- Datum: upper end of a torch barrel, 32 mm outside and 30 mm bore.
- The part closes that end, lets the lead out and takes its pull. It is glued in.
- The lead passes in a rubber bush, 23 mm across. A crimped ring, 25 mm across, sits on the bush inside the barrel and must not pull through.
- A coiled kink guard, 30 mm across, stands on the outside. It needs at least 5 mm of socket and is glued there.
- The liner inside the barrel ends 54 mm below the datum.
- Pull: about 10 N from the hanging lead, with occasional tugs.
- Handled with gloves, near sparks.
- 3,000 a year, one per torch.

The cap is a stepped ring with thin walls that gets knocked about, so it is turned from 6061 bar and tumbled.

- A spigot, 29.9 mm across and 8 mm long, goes into the barrel with 0.05 mm all round for epoxy.
- The outer part is 33 mm across and 14 mm high. It covers the barrel's edge and stops the cap at the right depth.
- The bore for the rubber bush is 23 mm. The crimp ring is 2 mm larger and catches under the spigot. Inside the chamfer it bears on about 46 mm², so 10 N presses with only 0.2 MPa. The lead's pull goes into the barrel and not into the electrical joint.
- On top, a socket 30.1 mm across and 6 mm deep takes the kink guard. The wall around it is 1.45 mm. The socket's floor, 3.5 mm wide, carries the guard's first coil.

The model, in build123d:

```python
"""Tail cap."""

from build123d import *

UP = (0, 0, 1)
LEAD_IN = 0.4


def stepped(start, *steps, chamfer=0.5):
    """Turned outline (diameter, z) from steps of (diameter, length), chamfered at both ends."""
    points, z = [], start
    for d, length in steps:
        points += [(d, z), (d, z + length)]
        z += length
    (first, _), (last, _) = points[0], points[-1]
    return [(first - 2 * chamfer, start), (first, start + abs(chamfer)), *points[1:-1], (last, z - abs(chamfer)), (last - 2 * chamfer, z)]


def bored(start, *steps):
    """The same for a bore, with a lead-in at both ends."""
    return stepped(start, *steps, chamfer=-LEAD_IN)


BARREL_D = 32
BARREL_WALL = 1
BARREL_BORE = BARREL_D - 2 * BARREL_WALL
GUARD_D = 30
CAP_H, CAP_SOCKET = 14, 6
GROMMET_D = 23
CAP_OUTSIDE = stepped(-8, (BARREL_BORE - 0.1, 8), (33, CAP_H))
CAP_INSIDE = bored(-8, (GROMMET_D, 8 + CAP_H - CAP_SOCKET), (GUARD_D + 0.1, CAP_SOCKET))


def outline(corners, plane=Plane.XY):
    """A sketch through corners (u, v) or (u, v, radius)."""
    points = [corner[:2] for corner in corners]
    clockwise = sum(a[0] * b[1] - a[1] * b[0] for a, b in zip(points, points[1:] + points[:1])) < 0
    with BuildSketch(plane) as sketch:
        Polygon(*points[::-1 if clockwise else 1], align=None)
        for u, v, *radius in corners:
            if any(radius):
                fillet(sketch.vertices().sort_by_distance((u, v, 0))[0], radius[0])
    return sketch.sketch


def turned(outside, inside=None, at=(0, 0, 0), along=UP, mode=Mode.ADD):
    """A revolve of outlines (diameter, z[, radius]); without inside it is solid."""
    inside = inside or [(0, z) for d, z, *_ in (outside[0], outside[-1]) if d]
    frame = Plane(at, z_dir=along)
    corners = [(d / 2, *rest) for d, *rest in [*outside, *reversed(inside)]]
    return revolve(outline(corners, Plane(at, x_dir=frame.x_dir, z_dir=-frame.y_dir)), Axis(at, along), mode=mode)


with BuildPart() as cap:
    turned(CAP_OUTSIDE, CAP_INSIDE)

result = cap.part
```
